We need a holder for an underwater lamp, two per vehicle and 100 a year. The lamp weighs 110 g. Its body is 40 mm across at the thickest, with two side flats 38 mm apart. Each flat has an M4 thread, 8 mm deep, on a common cross axis, about which the crew sets the lamp's angle before clamping it.

That axis must lie 28 mm above a flat plastic floor. The floor has two M4 threads, 14 mm apart along the lamp, directly below its middle.

The load is the lamp at 2 g, about 2 N in any direction. It works in fresh and sea water and gets knocked now and then.

A U of sheet does the whole job: two ears for the lamp and a base for the floor. It is laser cut from 1.9 mm aluminium 5052, which bends without cracking at an inside radius of 1.9 mm and stands sea water well; anodising protects it further.

The ears stand 38 mm apart inside, the same as the lamp's flats. The sheet gives enough for the M4 screws to draw the ears tight, and friction then holds the lamp's angle. The ears are 28 mm wide and rise 8 mm past the middle of the 4.5 mm hole, with rounded corners.

Strength doesn't set the thickness. Even with 2.2 N on one ear, 26 mm above the base, the stress is 57 / (28 × 1.9² / 6) = 3.4 MPa.

The two base holes are 4.5 mm. Between base and lamp there are 28 − 1.9 − 20 = 6.1 mm, which clears M4 button heads.

The model, in CadQuery:

```python
"""Lamp bracket."""

import cadquery as cq

SIDES = (1, -1)
CLEARANCE = {2.5: 2.9, 3: 3.4, 4: 4.5, 5: 5.5}  # ISO 273, medium
SHEET_T = 1.9
BEND_R = 1.9
LAMP_RISE = 28
LAMP_D = 38
BRACKET_WIDTH, BRACKET_HOLES, BRACKET_EAR = 28, 14, 8


def make_lamp_bracket():
    """A U whose ears the two lamp screws draw onto the lamp's flats."""
    height = LAMP_RISE + BRACKET_EAR
    inside = (
        cq.Workplane("XY", origin=(0, 0, SHEET_T))
        .box(BRACKET_WIDTH, LAMP_D, height, centered=(True, True, False))
        .edges("|X and <Z")
        .fillet(BEND_R)
    )
    return (
        cq.Workplane("XY")
        .box(BRACKET_WIDTH, LAMP_D + 2 * SHEET_T, height, centered=(True, True, False))
        .edges("|X and <Z")
        .fillet(BEND_R + SHEET_T)
        .cut(inside)
        .edges("|Y and >Z")
        .fillet(BRACKET_EAR)
        .faces("<Y")
        .workplane(origin=(0, 0, LAMP_RISE))
        .hole(CLEARANCE[4])
        .faces("<Z")
        .workplane(origin=(0, 0, 0))
        .pushPoints([(sx * BRACKET_HOLES / 2, 0) for sx in SIDES])
        .hole(CLEARANCE[4], SHEET_T)
    )


result = make_lamp_bracket()
```
